An underwater vehicle carries a turning camera head ahead of each pressure hull. This part holds one head to the hull's front cap and leads two 4 mm cables between them, dry, at 15 bar outside. Two are needed a year.

Datum: x inboard from the hull's axis, y aft from the tilt axis, z up.
- Cap face at y 106: M5 threads at x 52 and 80, z ±19; 3 mm dowels at x 66, z ±21; an 11 mm passage at x 66, ringed by an O-ring in the cap, 18 bore, 2 cord.
- Head's journal, face at x 87: 52 flange, 18 pilot 3 long, four M4 threads on radius 20 at 45 degrees.
- The head sweeps radius 92 up to x 46, 70 up to x 60, and 28 up to x 79.
- A 22 mm tube swings at radius 41 from below, past ahead, to above. It needs a stop about 4 degrees beyond each end. Its clamp on the head swings with it and fills radii 28 to 54 from x 60 to 86.
- Loads: 10 N m about the tilt axis, 500 N on a stop, and a 4 kg head.

The cable way decides this shape. A straight passage can't join the two faces, so an 11 mm hole slants at 20 degrees from the foot into the journal's bore. Its drill starts on a 12 mm spot face square to the hole, which stays inside the cap's O-ring.

I mill the arm from 6061-T6 and hard-coat it for seawater. The eye is 27 in radius, which leaves 3 to the tube's inner edge at 30. Behind the axis the eye is squared off, giving flat seats for two 8 mm stop pins, where the tube doesn't pass.

The shank is 24 high, so 6.5 remains above and below the passage. The foot is 12 thick and starts at x 47, clear of the head's widest sweep. Its screw rows are 38 apart, so 10 N m puts 10 / 0.038 / 2 = 132 N on each screw. The groove for the journal's O-ring is cut in the eye's face, outside the 18 mm pilot bore.

CAD program (FreeCAD, mm):

```python
"""Tilt arm."""

import math
import FreeCAD as App
import Part
from FreeCAD import Vector

CLEAR = {2: 2.4, 3: 3.4, 4: 4.5, 5: 5.5, 6: 6.6, 8: 9}
DOWEL_D = 3
AHEAD = Vector(0, -1, 0)
RIGHT = Vector(1, 0, 0)
BOTH = (-1, 1)


def ring_of(radius, count, first=0, z=0):
    """Points evenly round the z axis."""
    return [(radius * math.cos(a), radius * math.sin(a), z) for k in range(count) for a in [math.radians(first + 360 * k / count)]]


HULL_FRONT = 120
FRONT_CAP_THICK = 14
CAP_FACE = HULL_FRONT - FRONT_CAP_THICK
CORD = 2
GROOVE_WIDTH = 2.7
GROOVE_DEPTH = 1.5
ARM_NEAR = 87
PILOT_D = 18
PASSAGE_D = 11
JOURNAL_BOLT_R = 20
JOURNAL_SEAL_BORE = 22
ARM_FAR, ARM_EYE_R, ARM_EYE_BACK, ARM_SHANK_HALF, ARM_FOOT_THICK, ARM_SLANT, ARM_KNEE, ARM_FILLET = 116, 27, 26, 12, 12, 20, 106, 6.5
ARM_MOUTH = ARM_KNEE - CAP_FACE * math.tan(math.radians(ARM_SLANT))
ARM_SPOT_D, ARM_SPOT_DEPTH = 12, 3  # a spot face square to the slanted passage starts its drill; it lies inside the foot's O-ring
ARM_FOOT = CAP_FACE - ARM_FOOT_THICK
ARM_PLAN = [(ARM_NEAR, -ARM_EYE_R), (ARM_FAR, -ARM_EYE_R), (ARM_FAR, 20), (88, ARM_FOOT), (88, CAP_FACE), (47, CAP_FACE), (47, ARM_FOOT), (59, ARM_FOOT), (76, 48), (ARM_NEAR, 29)]
ARM_BOLTS = [(x, s * 19) for x in (52, 80) for s in BOTH]  # x, z
ARM_DOWELS = [(66, s * 21) for s in BOTH]
STOP_PIN, STOP_PIN_D, STOP_PIN_DEPTH = (100, 18), 8, 8  # the link meets the pins 4 degrees beyond each limit


def drill(shape, points, d, depth, way):
    return shape.cut([Part.makeCylinder(d / 2, depth, Vector(*p), way) for p in points])


def face_groove(shape, point, bore, way):
    """For an O-ring of that bore and a 2 mm cord."""
    outer = Part.makeCylinder((bore + CORD + GROOVE_WIDTH) / 2, GROOVE_DEPTH, point, way)
    inner = Part.makeCylinder((bore + CORD - GROOVE_WIDTH) / 2, GROOVE_DEPTH, point, way)
    return shape.cut(outer.cut(inner))


ARM_PASSAGE_WAY = Vector(math.sin(math.radians(ARM_SLANT)), -math.cos(math.radians(ARM_SLANT)), 0)
ARM_PASSAGE_LENGTH = CAP_FACE / math.cos(math.radians(ARM_SLANT))
ARM_SPOT = Vector(ARM_MOUTH, CAP_FACE, 0) + ARM_PASSAGE_WAY * ARM_SPOT_DEPTH
ARM_EYE_HOLES = [(ARM_NEAR, y, z) for y, z, _ in ring_of(JOURNAL_BOLT_R, 4, 45)]
ARM_FOOT_HOLES = [(x, CAP_FACE, z) for x, z in ARM_BOLTS]
ARM_DOWEL_HOLES = [(x, CAP_FACE, z) for x, z in ARM_DOWELS]
ARM_BORE_DEPTH = ARM_KNEE + PASSAGE_D / 2 - ARM_NEAR


def arm_side():
    """The arm seen along the tilt axis, as y and z: eye, shank and foot."""
    upper = [(0, ARM_EYE_R), (ARM_EYE_BACK, ARM_EYE_R), (ARM_EYE_BACK, ARM_SHANK_HALF), (ARM_FOOT, ARM_SHANK_HALF), (ARM_FOOT, ARM_EYE_R), (CAP_FACE, ARM_EYE_R)]
    points = [Vector(0, y, z) for y, z in upper + [(y, -z) for y, z in upper[::-1]]]
    eye_arc = Part.Arc(points[-1], Vector(0, -ARM_EYE_R, 0), points[0]).toShape()
    return Part.Face(Part.Wire(Part.makePolygon(points).Edges + [eye_arc]))


def arm_plan():
    """The arm seen from above, over the full width of the eye."""
    points = [Vector(x, y, -ARM_EYE_R) for x, y in ARM_PLAN]
    prism = Part.Face(Part.makePolygon(points + points[:1])).extrude(Vector(0, 0, 2 * ARM_EYE_R))
    corners = [Vector(*ARM_PLAN[k], 0) for k in (3, 7, 9)]
    edges = [e for e in prism.Edges if any(e.CenterOfMass.distanceToPoint(p) < 0.01 for p in corners)]
    return prism.makeFillet(ARM_FILLET, edges)


part = arm_plan().common(arm_side().extrude(RIGHT * (2 * ARM_FAR)))
eye = Vector(ARM_NEAR, 0, 0)
part = drill(part, [eye], PILOT_D, ARM_BORE_DEPTH, RIGHT)
part = face_groove(part, eye, JOURNAL_SEAL_BORE, RIGHT)
part = drill(part, [ARM_SPOT], ARM_SPOT_D, 2 * ARM_SPOT_DEPTH, ARM_PASSAGE_WAY * -1)
part = drill(part, [ARM_SPOT], PASSAGE_D, ARM_PASSAGE_LENGTH - ARM_SPOT_DEPTH, ARM_PASSAGE_WAY)
part = drill(part, ARM_EYE_HOLES, CLEAR[4], ARM_FAR - ARM_NEAR, RIGHT)
part = drill(part, ARM_FOOT_HOLES, CLEAR[5], ARM_FOOT_THICK, AHEAD)
part = drill(part, ARM_DOWEL_HOLES, DOWEL_D + 0.03, ARM_FOOT_THICK, AHEAD)
for s in BOTH:
    part = drill(part, [(*STOP_PIN, s * ARM_EYE_R)], STOP_PIN_D, STOP_PIN_DEPTH, Vector(0, 0, -s))

result = part.removeSplitter()
Part.show(result)
```
